A small servo motor drives a robot's wrist joint by a toothed belt and must be movable to tension it. Design the carrier that it hangs from; 1,500 a year. Lengths run back from the joint's axis, heights up from the flat cheek on which the carrier slides. The motor hangs through a window in the cheek, its axis at 117.5 mm. It has a 30 mm pilot 2 mm high and four screw holes for M3 on a 32.5 mm square, reached only from the motor's side. M3 threads for locking lie on the centre line at 86 and 148 mm. A fixed 6 mm pin stands at 48 mm, for a tensioning screw to push against. The belt runs from 8 to 14 mm high, with 23 mm free between its strands. It pulls the motor toward the joint with about 77 N. A cover leaves 17 mm of height.

The carrier is one piece of 2 mm DC01 steel, laser cut, bent once and zinc plated. The thickness equals the pilot's height, so the motor is centred in a 30.3 mm hole and nothing stands up under the pulley. Four self-clinching M3 nuts take the motor's screws, since those can only be turned from below.

Two slots, 8 mm long and 3.4 mm wide, let it move 2.5 mm either way before the lock screws hold it.

Toward the joint the plate narrows to a tongue 14 mm wide. Its end is bent up between the belt's strands into a 16 mm tab with a clinched M4 nut 9 mm above the cheek. The tensioning screw runs through that nut and pushes off the pin. Where a slot crosses the tongue, 10.6 mm of width remains, and the belt's pull gives 77 × 8 / (10.6 × 2² / 6) = 87 MPa, still below the steel's yield. The tab is drilled after bending, so that the bend doesn't shift the hole.

The M4 nut sets the tab's width and its own height. Its centre needs about 7 mm to an edge, or the edge bulges as it is pressed in and it grips less well. Here it has 7 mm to the tab's sides and top; a 12 mm tab with the nut 10 mm above the cheek would leave only 6 mm. The wider tab still clears the belt by 4.5 mm on each side.

The part in FreeCAD (millimetres):

```python
"""A5 motor slide."""

import math

import FreeCAD as App
import Part
from FreeCAD import Vector

CLEAR = {3: 3.4, 4: 4.5, 5: 5.5, 6: 6.6, 8: 9, 16: 18}
CLINCH_NUT = {3: (4.2, 6.3, 1.5), 4: (5.4, 7.9, 2), 5: (6.4, 8.7, 2)}  # self-clinching nuts: hole, body, height
WRIST_MOTOR = {"pilot": 30, "square": 32.5}
BELT_PITCH = 5
BELT_TEETH = 65
PULLEY_TEETH = 18
A5_MOTOR_X = -(BELT_TEETH - PULLEY_TEETH) * BELT_PITCH / 2
SLIDE_THICK, SLIDE_SPAN, SLIDE_HALF, SLIDE_LOCKS, SLIDE_TAB = 2, (-155, -60), 21, (-148, -86), (7, 16)
TENSION_RISE = 9  # leaves the clinched nut's centre 7 from the tab's top, as from its sides


def outline(points):
    """A polygon face from (point, radius) pairs; a radius above 0 rounds that corner."""
    ends, arcs = [], []
    for i, (p, radius) in enumerate(points):
        if not radius:
            ends.append((p, p))
            arcs.append(None)
            continue
        back = (points[i - 1][0] - p).normalize()
        ahead = (points[(i + 1) % len(points)][0] - p).normalize()
        half = back.getAngle(ahead) / 2
        inward = (back + ahead).normalize()
        start = p + back * (radius / math.tan(half))
        end = p + ahead * (radius / math.tan(half))
        middle = p + inward * (radius / math.sin(half) - radius)
        ends.append((start, end))
        arcs.append(Part.Arc(start, middle, end).toShape())
    edges = []
    for i, arc in enumerate(arcs):
        if arc:
            edges.append(arc)
        edges.append(Part.LineSegment(ends[i][1], ends[(i + 1) % len(ends)][0]).toShape())
    return Part.Face(Part.Wire(edges))


def fold(thick, leg, high, x, y):
    """The section of a flange bent up at x from a sheet that lies toward -x."""
    section = [(-leg, 0, 0), (0, 0, 2 * thick), (0, high, 0), (-thick, high, 0), (-thick, thick, thick), (-leg, thick, 0)]
    return outline([(Vector(x + u, y, v), r) for u, v, r in section])


def slide_outline(end):
    neck, tongue = A5_MOTOR_X + 23, SLIDE_TAB[0]
    side = [(SLIDE_SPAN[0], SLIDE_HALF, 8), (neck, SLIDE_HALF, 4), (neck, tongue, 2), (end, tongue, 0)]
    return outline([(Vector(u, -v, 0), r) for u, v, r in side] + [(Vector(u, v, 0), r) for u, v, r in reversed(side)])


def slot(x, length, width):
    """A slot along x, centred on (x, 0)."""
    r = width / 2
    a = length / 2 - r
    return Part.Face(Part.Wire([
        Part.LineSegment(Vector(x - a, -r, 0), Vector(x + a, -r, 0)).toShape(),
        Part.Arc(Vector(x + a, -r, 0), Vector(x + a + r, 0, 0), Vector(x + a, r, 0)).toShape(),
        Part.LineSegment(Vector(x + a, r, 0), Vector(x - a, r, 0)).toShape(),
        Part.Arc(Vector(x - a, r, 0), Vector(x - a - r, 0, 0), Vector(x - a, -r, 0)).toShape(),
    ]))


SLIDE_BORE = WRIST_MOTOR["pilot"] + 0.3
SLIDE_NUTS = [(A5_MOTOR_X + u * WRIST_MOTOR["square"] / 2, v * WRIST_MOTOR["square"] / 2) for u in (-1, 1) for v in (-1, 1)]

sheet = slide_outline(SLIDE_SPAN[1] - 5).extrude(Vector(0, 0, SLIDE_THICK))
tab = fold(SLIDE_THICK, 8, SLIDE_TAB[1], SLIDE_SPAN[1], -SLIDE_TAB[0]).extrude(Vector(0, 2 * SLIDE_TAB[0], 0))
slide = sheet.fuse(tab).removeSplitter()

holes = [Part.makeCylinder(SLIDE_BORE / 2, SLIDE_THICK, Vector(A5_MOTOR_X, 0, 0))]
holes += [Part.makeCylinder(CLINCH_NUT[3][0] / 2, SLIDE_THICK, Vector(x, y, 0)) for x, y in SLIDE_NUTS]
holes += [slot(x, 8, CLEAR[3]).extrude(Vector(0, 0, SLIDE_THICK)) for x in SLIDE_LOCKS]
holes.append(Part.makeCylinder(CLINCH_NUT[4][0] / 2, SLIDE_THICK, Vector(SLIDE_SPAN[1], 0, TENSION_RISE), Vector(-1, 0, 0)))
for hole in holes:
    slide = slide.cut(hole)

result = slide
Part.show(result)
```
